A measuring machine's stand has cross rails of 50 x 50 x 6 mm square steel tube, each bolted through one wall to a 6 mm thick bracket on the leg. No spanner reaches inside the tube, so we need the part that takes the M8 x 25 screws there. Measured from the tube's open end, the screws lie on the wall's centreline at 17 and 137 mm, and two 8 mm spring pins at 39 and 115 mm come 2 mm through the wall; the room inside is 38 mm square. The joint must resist 150 N m in the plane of the wall without slipping, and 48 parts are needed a year.

The screws need more thread than the 6 mm wall offers, and their nuts must stay put in a closed tube. One bar for both screws does this, welded inside the tube's end.

- **Stock:** 30 x 10 mm flat bar in S235, which welds to the tube. It is sawn to 154 mm, drilled and tapped. At 30 mm high it leaves 4 mm above and below for the weld.
- **Thread:** the moment puts 150 / 0.12 = 1250 N on each screw. At a friction of 0.15 that needs 8.3 kN of clamping. Ten millimetres gives eight turns of M8, and the M8 x 25 screw passes right through them: 25 - 6 - 6 = 13 mm.
- **Pins:** two plain 9 mm holes let the spring pins' ends come through without touching the bar.

CAD program (FreeCAD, mm):

```python
"""Nut bar. x runs along it from its middle, 77 mm inside the tube's open end; its face at y = 0 lies on the tube's wall."""

import FreeCAD as App
import Part
from FreeCAD import Vector

FRONT = Vector(0, -1, 0)


def about(half, middle=0):
    return (middle - half, middle + half)


QUARTER = 6.35
CLEAR = {3: 3.4, 4: 4.5, 5: 5.5, 6: 6.6, QUARTER: 7, 8: 9}
STAND_X = 757
LEG = 100
INNER_X = STAND_X - LEG
CROSS_RAIL_L = 2 * (INNER_X - 3)
CLEAT_L = 160
CLEAT_HOLES = about(60)
CLEAT_PINS = about(38)
NUT_BAR_T = 10
NUT_BAR_H = 30
CLEAT_X = INNER_X - CLEAT_L / 2


def block(xs, ys, zs):
    """A box between these limits."""
    size = [abs(b - a) for a, b in (xs, ys, zs)]
    return Part.makeBox(*size, Vector(min(xs), min(ys), min(zs)))


def holes(d, depth, places, way):
    return [Part.makeCylinder(d / 2, depth, p, way) for p in places]


def make_nut_bar():
    bar = block(about(CROSS_RAIL_L / 2 - CLEAT_X), (-NUT_BAR_T, 0), about(NUT_BAR_H / 2))
    bar = bar.cut(holes(8, NUT_BAR_T, [Vector(x, 0, 0) for x in CLEAT_HOLES], FRONT))
    bar = bar.cut(holes(CLEAR[8], NUT_BAR_T, [Vector(x, 0, 0) for x in CLEAT_PINS], FRONT))
    return bar


result = make_nut_bar()
Part.show(result)
```
